This piece carries the gantry's track on its foot plate. Take the top of the foot as z = 0; the foot is 360 across the track and 160 along it. A square track tube, 140 x 140, runs through on the centre line with its underside at z = 108. The track's deck plate, 340 wide, lies on top of the tube, with its underside at z = 248, and needs support on both sides of it.

A wheel puts up to 15 kN straight down. When the gantry hits its end stop, each piece also takes 8.3 kN along the track. It stands indoors among slag and dust. We need 720 a year.

The load comes down through the tube, so one upright plate across the track is enough. I cut it by laser from 12 mm S235 and weld it to foot, tube and deck.

It is 340 wide, like the deck, and 248 high. A notch 141 wide and 140 deep takes the tube with 0.5 to spare each side, and its floor at 108 sets the tube's height. The two shoulders, 99.5 wide each, hold up the deck.

Under a wheel the notch's floor sees 15,000 / (108 x 12) = 12 MPa across the tube's flat side. The end stop's push decides the thickness: 8.3 kN over the 108 between two welded ends is 0.45 kNm, or 55 MPa in a 340 x 12 section. The cut edges are broken 0.3 for hands and paint.

CAD program (CadQuery, mm):

```python
"""Pedestal."""

import cadquery as cq

EDGE_BREAK = 0.3  # on cut edges that a hand meets; pieces too large to tumble are dressed by hand before they are coated

RAIL_TOP = 430
RAIL_HEIGHT = 150
DECK_WIDTH, DECK_THICK, DECK_TOP = 340, 20, RAIL_TOP - RAIL_HEIGHT
GIRDER = 140
PEDESTAL_THICK = 12

height = DECK_TOP - DECK_THICK - PEDESTAL_THICK

notch = cq.Workplane("XY", origin=(0, 0, height - GIRDER)).box(
    GIRDER + 1, PEDESTAL_THICK, GIRDER, centered=(True, True, False)
)

result = (
    cq.Workplane("XY")
    .box(DECK_WIDTH, PEDESTAL_THICK, height, centered=(True, True, False))
    .cut(notch)
    .faces("|Y")
    .edges()
    .chamfer(EDGE_BREAK)
)
```
